Four of these run on each indoor robot car, 12,000 a year, over dusty hard floors. The axle is 32.5 mm above the floor. The rim is 26 mm wide, with a cylindrical seat of 50.8 mm diameter between two lips of 53.6 mm, each 1.2 mm thick. A foam ring, 61 mm outside, 5.4 mm thick and 18 mm wide, is to be shut inside as a spring. Each tyre carries about 3 N, and 50 N for a moment off a step. It must pass on 2.6 N of drive without slipping round its rim, and be changed by hand.

The axle's height sets the diameter at 65 mm. I mould the tyre hollow in natural rubber, which grips dusty floors and stretches over the rim's lip by hand.

Two beads, 2.7 mm wide, lie on the seat between the lips. They are moulded to 50.5 mm diameter and stretched to 50.8, and the lips keep them in place. The 2.6 mm tread wall leaves 4.5 mm of height over the seat for a foam ring 5.4 mm thick. The foam is squeezed by a sixth, carries the tread and presses tyre and rim together.

The tread is crowned by 1.5 mm, with rounded shoulders. Three ring grooves about 0.8 mm deep and rows of short slanted cuts, 0.8 mm wide, give it edges. These cuts cannot leave a two-part mould, so four segments form the tread, and the finished tyre is stripped off its core.

CAD program (CadQuery, mm):

```python
"""Tyre."""

import cadquery as cq

TYRE_D = 65
WHEEL_W = 26
LIP_R, LIP_T, LIP_DRAFT = 26.8, 1.2, 0.1
SEAT_R = 25.4  # the tyre's beads sit on it
SHOULDER_R, SHOULDER_FILLET = 31, 3.5
TYRE_WALL, BEAD_W, BEAD_R = 2.6, 2.7, SEAT_R - 0.15  # the beads are stretched onto the rim
RING_GROOVES = ((9, 1, 31.6), (12.8, 1, 31.7), (19.2, 0.7, 31.4))  # place from the inner face, width, floor radius
SIPE_W = 0.8
SIPES = ((28, 4, 7.5, 25, 31.05, -12, 0), (28, 7.3, 3.2, 85, 31.6, 0, -5),  # hooks on the inner shoulder
         (28, 15.2, 6, 55, 31.6, 2, 0), (28, 17.1, 4.2, 15, 31.55, 4, 0), (28, 17.8, 3.6, 20, 31.5, 4, 6),  # diamonds
         (36, 22.6, 7.4, 8, 30.8, 14, 0))  # bars on the outer shoulder


def tyre_section():
    """Half section of the hollow tyre: two beads between the rim's lips, sidewalls and a crowned tread."""
    middle, inner_r = WHEEL_W / 2, TYRE_D / 2 - TYRE_WALL
    wall = [(SHOULDER_R, 0), (LIP_R + 0.5, 0), (LIP_R, 0.5), (LIP_R, LIP_T - LIP_DRAFT), (BEAD_R, LIP_T), (BEAD_R, LIP_T + BEAD_W),
            (inner_r - 2, TYRE_WALL), (inner_r - 0.6, TYRE_WALL + 1)]
    outline = (
        cq.Workplane("XY")
        .moveTo(*wall[0])
        .threePointArc((TYRE_D / 2, middle), (SHOULDER_R, WHEEL_W))
        .polyline([(r, WHEEL_W - z) for r, z in wall[1:]], includeCurrent=True)
        .threePointArc((inner_r, middle), wall[-1])
        .polyline(wall[-2:0:-1], includeCurrent=True)
        .close()
    )
    return cq.Sketch().face(outline.val()).vertices(">X").fillet(SHOULDER_FILLET).reset()


tyre = cq.Workplane("XZ").placeSketch(tyre_section()).revolve(360, (0, 0, 0), (0, 1, 0))

for z, width, floor in RING_GROOVES:
    groove = cq.Workplane("XZ").center(0, z).moveTo(floor + 1, 0).rect(2, width).revolve(360, (0, 0, 0), (0, 1, 0))
    tyre = tyre.cut(groove)

for count, z, length, slant, floor, fall, start in SIPES:
    sipe = (
        cq.Workplane("XY")
        .box(2, SIPE_W, length, centered=(False, True, True))
        .rotate((0, 0, 0), (1, 0, 0), slant)
        .rotate((0, 0, 0), (0, 1, 0), -fall)
        .translate((0, 0, z))
        .val()
    )
    sipes = cq.Workplane("XY").polarArray(floor, start, 360, count).eachpoint(lambda loc: sipe.moved(loc))
    tyre = tyre.cut(sipes)

result = tyre
```
